What it does: encloses the greased lifting screw of a tester's head, between the head and a fixed column, so that nobody touches it and no grease reaches the vessels. It also holds up the support ring under the screw's bearing.

Heights count from the base plate, with the head at its top:
- Support ring's underside: 719.7 mm. The head's socket round the part is 32.1 mm in bore and 17.7 mm deep. A 5 mm slot for a lead runs down one side of it, through its wall.
- Fixed column: 25.4 mm outside, top at 418 mm, with a 28.4 mm nut flange on it.
- The nut's M4 set screw points rearward at 406 mm and must be reached with a key.
- The head moves down 285 mm and up 3 mm; the base must not be touched.
- It passes a plate's 35.75 mm hole and, at 610 to 629 mm, a 32 mm bore in the head.

If the head is lifted by hand, the ring presses down with up to 300 N. Damp air, in plain view. 200 a year.

The part must slide over a 28.4 mm flange and fit a 32.1 mm socket. Stainless tube of 31.75 x 1.5 mm does both: its 28.75 mm bore clears the flange by about 0.2 mm all round, and a thin glue gap remains in the socket. That is at nominal size. A wall that is a tenth thicker, by 0.15 mm, leaves only 0.03 mm, and a raised weld seam inside would foul the flange. So the tube must be ordered with its inner seam removed, and a 28.6 mm plug must pass right through each piece before it is glued.

Bought polished, it needs sawing, one drilled hole and deburring. Left as sawn and drilled, it would have a sharp lower end within reach of hands, and a burr of 0.2 mm in the bore would scrape the flange, which has 0.175 mm to spare. So both ends and the hole are chamfered by 0.3 mm, inside and out.

The length of 370 mm shares out the spare travel. With the head up, the tube still overlaps the column by 68 mm; with the head down, its end stays 65 mm above the base.

A 6 mm hole through one wall, 56.3 mm from the lower end, meets the nut's set screw when the head is at its top. The key goes in there, and the tube needn't come off.

The glued area, less the slot and the upper end's chamfer, is (π x 31.75 - 5) x 17.4 = 1,649 mm². At 300 N the glue sees 0.18 N/mm².

The part in build123d (millimetres):

```python
"""Lift tube, upright, with z = 0 at its lower end, which is 349.7 above the base plate when the head is at its top.

COLUMN_TOP and HEAD_Z count from the bench, 48 below the base plate's upper face.
"""

from build123d import *

REAR = (0, 1, 0)
CENTRE = [(0, 0)]


def aim(point, way):
    """A place whose z axis points along way, out of the face that it lies on."""
    return Plane(point, x_dir=(1, 0, 0) if abs(way[0]) < 0.9 else (0, 1, 0), z_dir=way).location


def on_top(points, z):
    return [Pos(x, y, z) for x, y in points]


COLUMN_TOP = 466
HEAD_Z = 790
LIFT_NUT_L = 24
LIFT_SEAT = 20
LIFT_FLOAT = 0.3
LIFT_RING_T = 2
LIFT_RING_Z = -LIFT_SEAT - LIFT_FLOAT - LIFT_RING_T
LIFT_TUBE_D, LIFT_TUBE_WALL, LIFT_TUBE_L = 31.75, 1.5, 370
EDGE_BREAK = 0.3  # hands reach the lower end, and a burr in the bore would scrape the nut's flange
LIFT_TUBE_Z = HEAD_Z + LIFT_RING_Z - LIFT_TUBE_L
LIFT_NUT_SCREW_Z = COLUMN_TOP - LIFT_NUT_L / 2


def boss(d, places, h, mode=Mode.ADD):
    with Locations(*places):
        Cylinder(d / 2, h, align=(Align.CENTER, Align.CENTER, Align.MIN), mode=mode)


def disc(d, z0, z1, at=CENTRE):
    boss(d, on_top(at, z0), z1 - z0)


def drill(d, places, depth):
    with Locations(*places):
        Cylinder(d / 2, depth, align=(Align.CENTER, Align.CENTER, Align.MAX), mode=Mode.SUBTRACT)


def bore(d, z0, z1, at=CENTRE):
    drill(d, on_top(at, z1), z1 - z0)


def cut_tube(d, inside, length):
    with BuildPart() as tube:
        disc(d, 0, length)
        bore(inside, 0, length)
    return tube.part


with BuildPart() as tube:
    add(cut_tube(LIFT_TUBE_D, LIFT_TUBE_D - 2 * LIFT_TUBE_WALL, LIFT_TUBE_L))
    drill(6, [aim((0, LIFT_TUBE_D / 2 + 1, LIFT_NUT_SCREW_Z - LIFT_TUBE_Z), REAR)], 5)  # for the key of the nut's set screw; starts 1 outside the tube
    chamfer(tube.edges().filter_by(GeomType.LINE, reverse=True), EDGE_BREAK)  # both ends and the hole, inside and out; the straight edges are only seams

result = tube.part
```
